A 19 g camera has to hang under a drone's belly and come off by hand. Please design the piece between them. z = 0 is the belly's underside, y runs toward the tail from the craft's centre.

Rails on the belly form a groove 18.5 mm wide, from z 0 to -1.6, open toward the tail and closed at y -5. It is 17 mm long. The gap between its lips is 14.4 mm. Further back, the belly, 0.8 mm thick, has a window 6.4 mm wide from y 21 to 24.1.

The camera's flat roof lies at z -17.1. Under it are bosses for two 1.7 x 6 mm tapping screws at x ±3.2, y 2. The roof continues to the tail, so fingers have only the space above it.

Landings jolt the camera, and it must not slide off. One for each craft, 100,000 a year.

It slides and must lock, so I make the lock part of the piece, as a springy tab in ABS.

A foot, 18.2 x 17 mm and 1.4 mm thick, fills the groove up to its closed end. Below it a hollow block, 13.5 x 9 mm at the camera, passes between the lips. Its walls are 1.1 mm. The two screws go down inside it, through a 1.6 mm floor into the camera's roof.

From the foot a tab 12 mm wide and 1.3 mm thick runs back to a catch that snaps into the belly's window. Sliding in presses the catch down by 0.8 mm over 12 mm of length. The strain is 1.5 x 1.3 x 0.8 / 12² = 1.1 %, which ABS takes each time.

The tab ends in a paddle, stepped down to leave 5.7 mm between it and the belly. A fingertip gets over it and pulls the catch free, with about 10 mm left above the camera's roof.

The model, in CadQuery:

```python
"""Camera hanger. The belly's underside, z = 0 in the brief, is at z = BELLY here; x and y are the brief's."""

import math
import cadquery as cq

BELLY = 67.5
WALL = 0.8  # thickness of the belly
COVER_WALL = 1.1  # ABS: camera
CLEAR = 1.9
TILT_AT = (0, -28, 42.3)
CASE_H = 8.1
HANGER, HANGER_Y = (13.5, 9), 2
HANGER_SCREW_X, HANGER_FLOOR = 3.2, 1.6
FOOT_HALF, FOOT_Y, FOOT_Z = 9.1, (-5, 12), (66, BELLY - 0.1)
TAB_HALF, TAB_T = 6, 1.3  # the hanger's spring tab
CATCH_Y, BARB_HALF = 24, 3
PADDLE_Y, PADDLE_Z = (26.5, 35), 60.5  # stepped down from the belly, so that a fingertip gets over it
CAMERA_ROOF = TILT_AT[2] + CASE_H


def slope(angle):
    return math.tan(math.radians(angle))


def pad(size_x, size_y, z0, z1, draft, r):
    """A pad or pocket at HANGER_Y with that outline at z0 and corners of radius r; it widens by the draft toward z1."""
    grown = (z1 - z0) * slope(draft)
    outline = cq.Sketch().rect(size_x + 2 * grown, size_y + 2 * grown).vertices().fillet(r + grown)
    top = cq.Plane(origin=(0, HANGER_Y, z1), xDir=(1, 0, 0), normal=(0, 0, -1))
    return cq.Workplane(top).placeSketch(outline).extrude(z1 - z0, taper=draft)


def side_profile(corners, half_x):
    """A polygon of (y, z) corners, extruded half_x to each side."""
    return cq.Workplane("YZ").polyline(corners).close().extrude(half_x, both=True)


size_x, size_y = HANGER
(step, end), low, high = PADDLE_Y, FOOT_Z[0], FOOT_Z[0] + TAB_T

body = pad(size_x, size_y, CAMERA_ROOF, FOOT_Z[0], 0.6, r=1)

# slides in the rails of the belly
foot = (
    cq.Workplane("XY", origin=(0, (FOOT_Y[0] + FOOT_Y[1]) / 2, FOOT_Z[0]))
    .rect(2 * FOOT_HALF, FOOT_Y[1] - FOOT_Y[0])
    .extrude(FOOT_Z[1] - FOOT_Z[0])
    .edges("|Z")
    .fillet(0.8)
)

# spring tab and its paddle
tab = (
    cq.Workplane("XY", origin=(0, (FOOT_Y[1] + step) / 2, low))
    .rect(2 * TAB_HALF, step - FOOT_Y[1])
    .extrude(TAB_T)
)
paddle = side_profile(
    [
        (step - TAB_T, low),
        (step, high),
        (step + 1, PADDLE_Z + TAB_T),
        (end, PADDLE_Z + TAB_T),
        (end, PADDLE_Z),
        (step + 1 - TAB_T, PADDLE_Z),
    ],
    TAB_HALF,
)

catch = side_profile(
    [(CATCH_Y, high), (CATCH_Y, BELLY + WALL), (CATCH_Y - 0.6, BELLY + WALL), (CATCH_Y - 2.8, high)],
    BARB_HALF,
)

pocket = pad(
    size_x - 2 * COVER_WALL, size_y - 2 * COVER_WALL, CAMERA_ROOF + HANGER_FLOOR, FOOT_Z[1], 0.6, r=0.4
)
screw_holes = (
    cq.Workplane("XY", origin=(0, HANGER_Y, CAMERA_ROOF))
    .pushPoints([(HANGER_SCREW_X, 0), (-HANGER_SCREW_X, 0)])
    .circle(CLEAR / 2)
    .extrude(HANGER_FLOOR)
)

result = body.union(foot).union(tab).union(paddle).union(catch).cut(pocket).cut(screw_holes)
```
